We need the shaft that carries a servo's torque out of a sealed pod to the tail of a robot fish: 3 N·m at stall, swinging 65° each way, half of it in fresh water.

Zero is the top of the servo's round boss, and up is outward. The servo's spline has 25 teeth, 5.9 mm across, and stands 4 mm high. Then come an 8 mm ball bearing from 1.5 to 6.5, a lip seal for an 8 mm shaft from 7 to 12, and the tail's yoke from 13 to 17. The yoke has an 8 mm hole and four M3 threads on a 15 mm circle, at 45° and every 90°.

The shaft goes in last, from above, through all of these. It must go in by hand, since pressing would load the balls and the servo. Make one.

A lip seal needs a round, smooth, rust-free surface, which points to stainless steel 316, turned, with the journal then polished to Ra 0.2 to 0.8 µm. Feed marks left by the turning would wear the lip and lead water past it.

The journal is 7.97 mm, 0.03 mm under the bearing and the yoke's hole, so it slides in greased. Its end stops 0.5 mm above the servo's boss and has a 0.5 mm chamfer to open the seal's lip.

The spline is broached 4 mm deep with 0.04 mm of play, and a plain hole behind it takes the chips. About 1 mm of wall remains round the teeth. At 3 N·m that wall sees 3,000 × 3.99 / 271 = 44 MPa in shear, which 316 bears.

A flange on top, 22 mm across and 2.5 mm thick, lies on the yoke and sets the depth. Four 3.4 mm holes match the yoke's threads, and each screw carries 3,000 / (4 × 7.5) = 100 N.

The model, in CadQuery:

```python
"""Tail shaft."""

from math import cos, radians, sin
import cadquery as cq

CLEAR = {3: 3.4, 4: 4.5}
LEAD_IN = 0.5
SPLINE, TEETH, TOOTH, SPLINE_H = 5.9, 25, 0.3, 4
SPLINE_PLAY = 0.04
SPLINE_GAP = 0.5
SPLINE_LEAD = 0.2
LID_BOSS_Z = 12
WASHER_T = 1
SHAFT_D = 8
SHAFT_PLAY = 0.03
PIVOT_FLANGE_D, PIVOT_PCD, FLANGE_T = 22, 15, 2.5
YOKE_T = 4


def polar(r, *angles):
    return [(r * cos(radians(a)), r * sin(radians(a))) for a in angles]


def spline_points(play=0.0):
    radii = (SPLINE / 2 + play, SPLINE / 2 - TOOTH + play)
    return [polar(radii[k % 2], 180 * k / TEETH)[0] for k in range(2 * TEETH)]


def spline_socket(shaft, z):
    """The servo's spline, broached from the shaft's end at z, with room for chips behind it."""
    teeth = (
        cq.Workplane("XY", origin=(0, 0, z))
        .polyline(spline_points(SPLINE_PLAY))
        .close()
        .extrude(SPLINE_H)
    )
    return (
        shaft.cut(teeth)
        .faces("<Z")
        .workplane()
        .cskHole(SPLINE - 2 * TOOTH, SPLINE + 2 * SPLINE_LEAD, 90, depth=SPLINE_H + 2)
    )


journal = SHAFT_D - SHAFT_PLAY
seat = LID_BOSS_Z + WASHER_T + YOKE_T

shaft = (
    cq.Workplane("XY", origin=(0, 0, SPLINE_GAP))
    .circle(journal / 2)
    .extrude(seat - SPLINE_GAP)
    .union(cq.Workplane("XY", origin=(0, 0, seat)).circle(PIVOT_FLANGE_D / 2).extrude(FLANGE_T))
    .faces("<Z or >Z")
    .edges()
    .chamfer(LEAD_IN)
)
shaft = spline_socket(shaft, SPLINE_GAP)

result = (
    shaft.faces(">Z")
    .workplane()
    .pushPoints(polar(PIVOT_PCD / 2, 45, 135, 225, 315))
    .hole(CLEAR[3], FLANGE_T)
)
```
